This is the first compound gear of an RC steering servo, 100,000 a year, free to turn on a fixed 1.5 mm steel pin in grease. Heights are from its underside: a brass pinion with 8 teeth (module 0.3, 20 degrees, shift +0.4) drives it at 9.0 mm centres from -0.2 to 1.8 mm, and it drives a 49-tooth wheel (module 0.3, 25 degrees, shift -0.3) on that same axis, from 1.15 to 2.6 mm. The two reductions are 6.5 and 4.45 to 1, with 0.021 N m at stall and about 2,080 rpm. Its seat, 3.8 mm across, lies at -0.05 mm with the deck at -0.3; the next gear on the pin starts at 2.85 mm, and the wall round it has a radius of 8.2 mm.

The ratios give 52 teeth on the wheel and 11 on the pinion. Both are moulded in one piece of PA6, with both rows and the bore in the same mould half so that they stay concentric.

The driven wheel starts at 1.15 mm, so this gear's own wheel is 0.9 mm thick and leaves 0.25 mm between them. Its tips reach 7.97 mm. The pinion runs on to 2.8 mm, past the full width of its mate, and ends 0.05 mm under the next gear.

The pinion carries 0.021 / 0.00165 = 13 N. A shift of +0.3 thickens its teeth, and between their roots and the 1.53 mm bore there is 0.63 mm, one tooth depth.

Three pin gates feed the underside evenly. Their stubs would rub on the deck, so they sit in dimples 0.3 mm deep at a radius of 3.2 mm, outside the seat.

The model, in CadQuery:

```python
"""Gear 1."""

import math
import cadquery as cq


class Mesh:
    def __init__(self, module, pinion, wheel, shift, angle, thinning):
        self.module, self.pinion, self.wheel = module, pinion, wheel
        self.shift, self.angle, self.thinning = shift, angle, thinning


EDGE_R = 0.3
FINE_LEAD_IN = 0.15
PIN_PLAY = 0.03
END_PLAY = 0.05
STAGE_GAP = 0.25
MESH_1 = Mesh(0.3, 8, 52, 0.4, 20, 0)
MESH_2 = Mesh(0.3, 11, 49, 0.3, 25, 0.06)
ADDENDUM, TIP_CLEARANCE, ROOT_RISE = 0.95, 0.2, 0.35  # in modules, like the thinning, which the pinion's tooth gives to the wheel's
BACKLASH = 0.04  # the play of the bearings adds as much again
PIN_D = 1.5
WHEEL_1_W = 0.9
WHEEL_2_W = 1.45
GEAR_1_Z = 24.7
GEAR_2_Z = GEAR_1_Z + WHEEL_1_W + STAGE_GAP
GEAR_3_Z = GEAR_2_Z + WHEEL_2_W + STAGE_GAP
GATES, GATE_SEAT_D = 3, 2.0
GATE_1_R = 3.2
GATE_1_SINK = 0.3


def level(z):
    return cq.Workplane("XY", origin=(0, 0, z))


def tip_radius(mesh, wheel):
    return mesh.module * (ADDENDUM + (mesh.wheel / 2 - mesh.shift if wheel else mesh.pinion / 2 + mesh.shift))


def polar(radius, angle):
    return radius * math.cos(angle), radius * math.sin(angle)


def toothed(outline, mesh, wheel, facing=0):
    """Involute outline with round roots. A pinion turns a tooth, a wheel a gap, toward the angle facing."""
    teeth, shift = (mesh.wheel, -mesh.shift) if wheel else (mesh.pinion, mesh.shift)
    alpha, step = math.radians(mesh.angle), 2 * math.pi / teeth
    base, tip = mesh.module * teeth / 2 * math.cos(alpha), tip_radius(mesh, wheel)
    root = tip - (2 * ADDENDUM + TIP_CLEARANCE) * mesh.module
    foot = root + ROOT_RISE * mesh.module
    thickness = math.pi / 2 + 2 * shift * math.tan(alpha) - (BACKLASH / mesh.module - mesh.thinning if wheel else mesh.thinning)

    def half_angle(radius):
        roll = math.acos(base / radius)
        return thickness / teeth + math.tan(alpha) - alpha - math.tan(roll) + roll

    radii = [foot + (tip - foot) * share for share in (0, 0.15, 0.4, 0.7, 1)]
    for k in range(teeth):
        middle = math.radians(facing) + (k + wheel / 2) * step
        outline = (
            outline.spline([polar(r, middle - half_angle(r)) for r in radii])
            .threePointArc(polar(tip, middle), polar(tip, middle + half_angle(tip)))
            .spline([polar(r, middle + half_angle(r)) for r in reversed(radii)])
            .threePointArc(polar(root, middle + step / 2), polar(foot, middle + step - half_angle(foot)))
        )
    return outline.close()


def bore(diameter, mouth, floor, lead_in):
    """Round hole from z = mouth to z = floor, with a lead-in at its mouth."""
    r, way = diameter / 2, math.copysign(1, floor - mouth)
    corners = [(0, mouth), (r + lead_in, mouth), (r, mouth + way * lead_in), (r, floor), (0, floor)]
    return cq.Workplane("XZ").polyline(corners).close().revolve(360, (0, 0, 0), (0, 1, 0))


def gate_seats(radius, depth):
    """Ring of tapered dimples in a gear's underside, one for each pin gate."""
    cone = cq.Solid.makeCone(GATE_SEAT_D / 2, GATE_SEAT_D / 2 - FINE_LEAD_IN, depth)
    seat = cq.Workplane(obj=cone).faces(">Z").edges().fillet(EDGE_R).val()
    return cq.Workplane("XY").polarArray(radius, 0, 360, GATES).eachpoint(lambda place: seat.moved(place))


height = GEAR_3_Z - END_PLAY - GEAR_1_Z
result = (
    toothed(level(0), MESH_1, True, 180)
    .extrude(WHEEL_1_W)
    .union(toothed(level(WHEEL_1_W), MESH_2, False, 180).extrude(height - WHEEL_1_W))
    .cut(bore(PIN_D + PIN_PLAY, height, 0, FINE_LEAD_IN / 2))
    .cut(gate_seats(GATE_1_R, GATE_1_SINK))
)
```
